Each crank of a small diaphragm pump needs a weight against its connecting rod and bearing, with a moment of 800 to 1,050 g·mm directly opposite the crank's throw. It sits on a 12 mm shaft at 1,400 rpm, with a 4 mm key on the side of the throw whose top is 7.5 mm from the axis, and is clamped with 6 kN between a 30 mm disc set 4 mm off-centre toward the key and a 20 mm bush. The rod's face passes 1 mm from the plane of that disc, and the floor of the case is 50 mm from the shaft's axis. We make 4,000 a year.

Steel gives the moment in little room, and a flat plate keeps the side toward the rod clear. So this is a laser-cut S235 plate, 4 mm thick, tumbled and zinc plated.

The shape is a half disc of 36 mm radius. Its first moment is 2/3 × 36³ = 31,100 mm³; the half of the hub on the other side takes off 1,300. Times 4 mm and 0.00785 g/mm³, that makes about 940 g·mm, inside the range. The rim passes the floor with 14 mm to spare.

A 25 mm hub closes round the shaft, so the clamping force has metal on every side; 4.5 mm remains outside the keyway. The keyway points away from the half disc, which sets the weight opposite the throw without any adjustment. The bore has 0.2 mm of play all round for the cut, and the corners are rounded by 3 mm.

CAD program (CadQuery, mm):

```python
"""Counterweight."""

import cadquery as cq

SHAFT_D = 12
KEY_W = 4
KEYWAY_TO = 7.8
WEIGHT_R, WEIGHT_HUB_D, WEIGHT_T, CUT_PLAY = 36, 25, 4, 0.2


def keyed_bore(play):
    keyway = cq.Workplane("XY").box(
        KEYWAY_TO + play, KEY_W + 2 * play, WEIGHT_T, centered=(False, True, False)
    )
    return cq.Workplane("XY").circle(SHAFT_D / 2 + play).extrude(WEIGHT_T).union(keyway)


weight = (
    cq.Workplane("XY")
    .moveTo(0, WEIGHT_R)
    .threePointArc((-WEIGHT_R, 0), (0, -WEIGHT_R))
    .lineTo(0, -WEIGHT_HUB_D / 2)
    .threePointArc((WEIGHT_HUB_D / 2, 0), (0, WEIGHT_HUB_D / 2))
    .close()
    .extrude(WEIGHT_T)
    .edges("|Z")
    .fillet(3)
    .cut(keyed_bore(CUT_PLAY))
)

result = weight
```
